- Six per robot, 3,600 a year.
- Lets a screw hold a polyethylene tray to a metal frame without crushing the plastic.
- Datum: the tray's underside. The tray's floor is 3.5 mm thick, and the frame lies directly on it.
- Frame: M4 threads, 12 mm deep.
- Holes in the tray: 8.5 mm at the front, where they locate it; 10.5 mm at the rear, where the plastic must be free to grow and shrink. One bush has to serve both.
- A fixed plate passes 6 mm below the tray as it turns, so nothing may hang lower than 5 mm.
- Load: the tray's own weight, and parcels that slide against its walls with up to 40 N.
- 5 to 35 °C, dry.

Polyethylene creeps under a screw head, so the screw must close on metal. The bush's barrel is 4 mm long, 0.5 mm more than the floor's thickness. The tray is rotationally moulded, and its floor can easily come out 10 % thicker. A barrel of 3.5 mm then stops 0.35 mm short of the frame, and the screw clamps the plastic, which can't slide at the rear. The tray's designer is asked to hold the floor to 3.5 ± 0.35 mm at the holes. The barrel then always meets the frame, and the plastic lies between flange and frame with 0.15 to 0.85 mm of play, without bearing the clamping force.

The barrel is 8 mm across. It locates in the 8.5 mm holes, and in the 10.5 mm ones it leaves 1.25 mm each way for thermal movement. The flange is 20 mm across, so even with the hole fully to one side it covers 3.5 mm of plastic beyond the edge.

A countersunk M4 head lies flush in the flange, which is 2 mm thick. Nothing hangs lower than the flange. The barrel's extra 0.5 mm brings it to 2.5 mm, and 3.5 mm remains to the plate below. The countersink is 2.2 mm deep and just enters the barrel, whose wall is 1.75 mm.

It is turned from 6061 bar and parted off. A 0.3 mm chamfer helps the barrel into the tray.

The part in build123d (millimetres):

```python
"""Tray bush. The tray lies on z = 0."""

from build123d import *

CLEAR = {3: 3.4, 4: 4.5, 5: 5.5, 6: 6.6}
SINK = 2.24  # ISO 10642 head, in thread diameters
TRAY_WALL = 3.5
TRAY_BUSH_L = TRAY_WALL + 0.5  # the barrel meets the frame even where the floor is 10 % thicker
TRAY_BUSH = 8
TRAY_BUSH_FLANGE = (20, 2)
UP = (Align.CENTER, Align.CENTER, Align.MIN)
DOWN = (Align.CENTER, Align.CENTER, Align.MAX)
Z = Vector(0, 0, 1)


def place(origin, z_dir=Z, x_dir=None):
    return Location(Plane(origin=origin, x_dir=x_dir, z_dir=z_dir) if x_dir else Plane(origin=origin, z_dir=z_dir))


def drilled(d, depth):
    Cylinder(d / 2, depth, align=DOWN, mode=Mode.SUBTRACT)


def sunk(d, depth):
    """Clearance hole and seat for an ISO 10642 screw."""
    drilled(CLEAR[d], depth)
    Cone(0, SINK * d / 2, SINK * d / 2, align=DOWN, mode=Mode.SUBTRACT)


def edges_at(shape, z):
    return [e for e in shape.edges() if all(abs((e @ t).Z - z) < 0.01 for t in (0, 0.5, 1))]


flange, t = TRAY_BUSH_FLANGE
with BuildPart() as bush:
    Cylinder(flange / 2, t, align=DOWN)
    Cylinder(TRAY_BUSH / 2, TRAY_BUSH_L, align=UP)
    chamfer(edges_at(bush.part, TRAY_BUSH_L), 0.3)
    with Locations(place((0, 0, -t), -Z)):
        sunk(4, TRAY_BUSH_L + t)

result = bush.part
```
